An unattended outdoor cabinet needs a roof that sheds rain over electrical equipment. It is welded to 2 mm aluminium sheets all round, and the seams are ground flush.

Positions are y from the cabinet's front and z above the ground:

- The side sheets' inner faces are at x = ±633. Their top edges run through (350, 1,122), (1,140, 908) and (1,315, 714).
- In front it meets the brow at (182, 1,074), where it is 1,158 mm wide. Corner plates cut across from there to full width at y = 259.
- The rear wall's top edge is at z = 684.
- A level instrument tray, 1,000 mm wide, crosses the ridge at z = 1,106, from y = 294 to 409. Its instruments weigh 1 kg. At each end of the tray an upright 2 mm plate, welded in under the ridge, shuts the opening between roof and tray.
- A 22 mm stop button sits in the middle of the rear slope.

Nobody stands on it. 100 a year.

Fewest seams means fewest leaks and least grinding, so the whole roof is one sheet of 2 mm 5052 aluminium. It matches its neighbours for welding and for the common powder coat.

The sheet runs from the brow over the ridge, down the long slope and the rear slope, and then 30 mm down the back to the rear wall. Along the surface that is about 1,285 mm, with a width of 1,266 mm. Three bends make the shape. The last one puts the seam with the rear wall on a flat face, where a butt weld is easier to grind than on a corner.

The ridge is cut away over the middle 1,000 mm for the tray. The cut edges are square to each slope, so the tray's edges meet them along a line. At each end 133 mm of folded ridge remains and keeps the two slopes together during welding.

A 22.5 mm hole takes the stop button.

The model, in CadQuery:

```python
"""Roof."""

import math
import cadquery as cq

SKIN = 2  # outer sheet; inner bend radii equal the thickness
HALF, LENGTH = 635, 1315
KNEE_Z, LEAN, JAMB_TOP = 410, 16.5, 578  # the front leans back above the knee; JAMB_TOP is measured up that slope
BROW_OUT, BROW_EDGE, BROW_TOP = 26, (131, 1035), (152, 1065)
RIDGE, SHOULDER, TAIL_Z = (350, 1122), (1140, 908), 714
CORNER_X, CORNER_Y = 566, 262  # where the corner facet meets the brow's edge and the roof's side
BROW_SEAM_Y, WALL_SEAM_Z = 182, 684  # butt welds, ground flush
TRAY_HALF, TRAY_Z = 500, 1106
STOP_HOLE = 22.5
Z = cq.Vector(0, 0, 1)


def sin(angle):
    return math.sin(math.radians(angle))


def cos(angle):
    return math.cos(math.radians(angle))


def middle(pair):
    return (pair[0] + pair[1]) / 2


def left_of(points, gap):
    """The open line that runs gap to the left of the given one."""
    points = [cq.Vector(*p) for p in points]
    sides = [Z.cross((q - p).normalized()) for p, q in zip(points, points[1:])]
    moved = []
    for p, a, b in zip(points, sides[:1] + sides, sides + sides[-1:]):
        moved.append((p + (a + b) * (gap / (1 + a.dot(b)))).toTuple()[:2])
    return moved


def slope(s, out=0):
    """y and z of a point s up the sloping front and out of it."""
    return s * sin(LEAN) - out * cos(LEAN), KNEE_Z + s * cos(LEAN) + out * sin(LEAN)


def roof_at(y):
    return y, BROW_TOP[1] + (y - BROW_TOP[0]) * (RIDGE[1] - BROW_TOP[1]) / (RIDGE[0] - BROW_TOP[0])


INSIDE = HALF - SKIN
BROW_LOW = slope(JAMB_TOP, BROW_OUT)
CORNER_POINTS = [cq.Vector(HALF, *BROW_LOW), cq.Vector(HALF, *roof_at(CORNER_Y)), cq.Vector(CORNER_X, *BROW_EDGE)]
CORNER_OUT = (CORNER_POINTS[1] - CORNER_POINTS[0]).cross(CORNER_POINTS[2] - CORNER_POINTS[0])
TRAY_Y = (
    RIDGE[0] - (RIDGE[1] - TRAY_Z) * (RIDGE[0] - BROW_TOP[0]) / (RIDGE[1] - BROW_TOP[1]),
    RIDGE[0] + (RIDGE[1] - TRAY_Z) * (SHOULDER[0] - RIDGE[0]) / (RIDGE[1] - SHOULDER[1]),
)
STOP_AT = cq.Plane(
    origin=(0, middle((SHOULDER[0], LENGTH)), middle((SHOULDER[1], TAIL_Z))),
    xDir=(1, 0, 0),
    normal=(0, SHOULDER[1] - TAIL_Z, LENGTH - SHOULDER[0]),
)


def on_corner(y, z):
    """The point of the corner facet's plane at y and z."""
    return cq.Vector(HALF - (CORNER_OUT.y * (y - BROW_LOW[0]) + CORNER_OUT.z * (z - BROW_LOW[1])) / CORNER_OUT.x, y, z)


# the bent sheet, from the wall seam over the ridge to the brow seam
outer = [(LENGTH, WALL_SEAM_Z), (LENGTH, TAIL_Z), SHOULDER, RIDGE, roof_at(BROW_SEAM_Y)]
inner = left_of(outer, SKIN)
part = cq.Workplane("YZ", origin=(-INSIDE, 0, 0)).polyline(outer + inner[::-1]).close().extrude(2 * INSIDE)
for radius, corners in ((2 * SKIN, outer[1:-1]), (SKIN, inner[1:-1])):
    part = (
        part.edges("|X")
        .filter(lambda e: any(math.dist(e.Center().toTuple()[1:], p) < 0.01 for p in corners))
        .fillet(radius)
    )

# the front corners are trimmed along the corner facets, square to the sheet
front = cq.Plane(
    origin=(0, *BROW_TOP),
    xDir=(1, 0, 0),
    normal=(0, BROW_TOP[1] - RIDGE[1], RIDGE[0] - BROW_TOP[0]),
)
corner = (
    cq.Workplane(front)
    .polyline([(on_corner(*BROW_TOP).x, 0), (HALF, 0), (HALF, math.dist(BROW_TOP, roof_at(CORNER_Y)))])
    .close()
    .extrude(5 * SKIN, both=True)
)
part = part.cut(corner).cut(corner.mirror("YZ"))

# the ridge is cut away over the instrument tray, square to each slope
notch = left_of([(TRAY_Y[1], TRAY_Z), RIDGE, (TRAY_Y[0], TRAY_Z)], 2 * SKIN)
tray = (
    cq.Workplane("YZ", origin=(-TRAY_HALF, 0, 0))
    .polyline([(TRAY_Y[1], TRAY_Z), (RIDGE[0], RIDGE[1] + 5), (TRAY_Y[0], TRAY_Z), *notch[::-1]])
    .close()
    .extrude(2 * TRAY_HALF)
)
part = part.cut(tray)

part = part.cut(cq.Workplane(STOP_AT).circle(STOP_HOLE / 2).extrude(2 * SKIN, both=True))

result = part
```
